Shows a fitter where a robot's tool flange has its zero angle.

- It sits on a flat of the fixed gearbox case, 105 mm from the flange's axis. The flat is 50 mm wide and 22 mm long.
- Datum: the flat's edge toward the flange. Two 3 mm pins stand 1.5 mm out of the flat, 16 mm behind that edge and 21 mm to each side of the middle.
- The flange's rim, 100 mm in radius, begins 35 mm in front of the edge and turns past. Its mark, a 3 mm dot, is centred at 40 mm.
- No load but knocks and weld spatter; washed at times.
- 3,000 a year.

A flat triangle does the job: a broad base for the pins and a tip that points at the dot. I cut it by laser from 1.5 mm stainless steel, which needs no paint that could blur the edge and lies level with the pins.

The base is 56 mm wide before its corners are rounded, so the 42 mm pin spacing fits with about 2.5 mm of metal beside each hole. The holes are reamed to 3.05 mm. With pins so far apart, that clearance moves the tip by less than 0.1 mm, or 0.06 degrees at the rim.

The tip is rounded to 2 mm so that it doesn't cut hands. It ends about 1.5 mm short of the rim and 5 mm from the dot's edge. Glue holds the plate; the pins only place it.

The model, in CadQuery:

```python
"""Zero pointer. The flat lies at z = 0, its edge toward the flange at y = -140, and the tip points to -y."""

import cadquery as cq

SLIP = 0.05  # clearance of a dowel in the piece that it locates

POINTER_T = 1.5
POINTER = [(-28, -120), (0, -176), (28, -120)]
POINTER_PINS = [(-21, -124), (21, -124)]

result = (
    cq.Workplane("XY")
    .polyline(POINTER)
    .close()
    .extrude(POINTER_T)
    .edges("|Z")
    .fillet(2)
    .faces(">Z")
    .workplane(origin=(0, 0, 0))
    .pushPoints(POINTER_PINS)
    .hole(3 + SLIP)
)
```
